At the front of a tiller's welded frame we need the plate that bolts against the carrier's hitch. Measure y from the middle and v up from the rotor's axis.

The hitch offers a flat face from v 105 to 395, with M12 bolts at y ±153, v 195 and 305. The bolts come from the hitch's side and nobody can hold a nut behind. Two 8 mm thick hooks at y ±90 carry the tiller while it is being bolted on. They are welded into this plate, with their undersides at v 370. The frame's two side cheeks meet the rear face at y 178.5 to 183.5, from v 130 to 370.

Cooling air for the motor leaves forward through the hitch's own opening, y ±95, v 155 to 345. Each upper bolt pulls up to 2.5 kN. It works in mud; 100 a year.

A flat plate in 5 mm S235, laser-cut, 367 mm wide so that it ends flush with the cheeks' outer faces. It runs from v 125 to 395 and so covers both cheeks' ends, with 5 mm below them for a weld.

The bolt holes are 15 mm, with M12 weld nuts on the rear face, so one person with one spanner can fit the tiller. The usual 13.5 mm clearance hole would be 1.3 mm too small for the nuts: the centring collar of a DIN 929 M12 weld nut is 14.8 mm across. The bolts lie 25.5 mm inside the cheeks. The pull spreads at 45 degrees from the 19 mm wide nut, so 70 mm of plate height shares it at the cheek. At 2.5 kN that makes 219 MPa, which S235 bears with only 7% to spare before it yields.

The hooks stand in two slots, 8.3 mm wide and 25 mm deep from the top edge. The slots' ends set their height, and the welds along them carry the tiller's weight.

The air passes a window of 190 x 140 mm with 30 mm corners, level at its top with the hitch's opening.

The model, in CadQuery:

```python
"""Face plate, drawn flat: x is the brief's y, y is its v, and z runs forward from the rear face.

The heights in TOOL_Z, TOOL_BOLTS and HOOK_Z are from the floor, and ROTOR_Z is the rotor axis's height over it.
"""

import cadquery as cq

NUT_HOLE = 15  # takes the 14.8 mm centring collar of a DIN 929 M12 weld nut
PLATE_T = 5
LUG_T = 8
EDGE_BREAK, SHORT_EDGE = 0.3, 12.5  # on cut edges that lie open to the hand, but for the short ones at corners and reliefs
TOOL_Z = (310, 600)
TOOL_BOLTS = ((-153, 400), (153, 400), (-153, 510), (153, 510))
HOOK_Y = 90
HOOK_Z = 575
TOOL_WINDOW = 190
ROTOR_Z = 205
CHEEK_Y = 178.5
FACE_LOW = 125
FACE_TOP = TOOL_Z[1] - ROTOR_Z
SIDES = (-1, 1)  # right, left


def face_plate():
    plate = (
        cq.Workplane("XY")
        .center(0, (FACE_LOW + FACE_TOP) / 2)
        .rect(2 * (CHEEK_Y + PLATE_T), FACE_TOP - FACE_LOW)
        .extrude(PLATE_T)
        .edges("|Z")
        .fillet(4)
    )
    window = (
        cq.Workplane("XY")
        .center(0, sum(TOOL_Z) / 2 + 25 - ROTOR_Z)
        .rect(TOOL_WINDOW, TOOL_WINDOW - 50)
        .extrude(PLATE_T)
        .edges("|Z")
        .fillet(30)
    )  # the motor's cooling air leaves here
    hook_slots = (
        cq.Workplane("XY")
        .pushPoints([(s * HOOK_Y, FACE_TOP) for s in SIDES])
        .rect(LUG_T + 0.3, 2 * (TOOL_Z[1] - HOOK_Z))
        .extrude(PLATE_T)
    )
    return plate.cut(window).cut(hook_slots)


result = (
    face_plate()
    .faces("|Z")
    .edges()
    .filter(lambda edge: edge.Length() > SHORT_EDGE)
    .chamfer(EDGE_BREAK)
    # the nut holes keep their sharp edges
    .faces(">Z")
    .workplane(origin=(0, 0, 0))
    .pushPoints([(y, z - ROTOR_Z) for y, z in TOOL_BOLTS])
    .hole(NUT_HOLE)
)
```
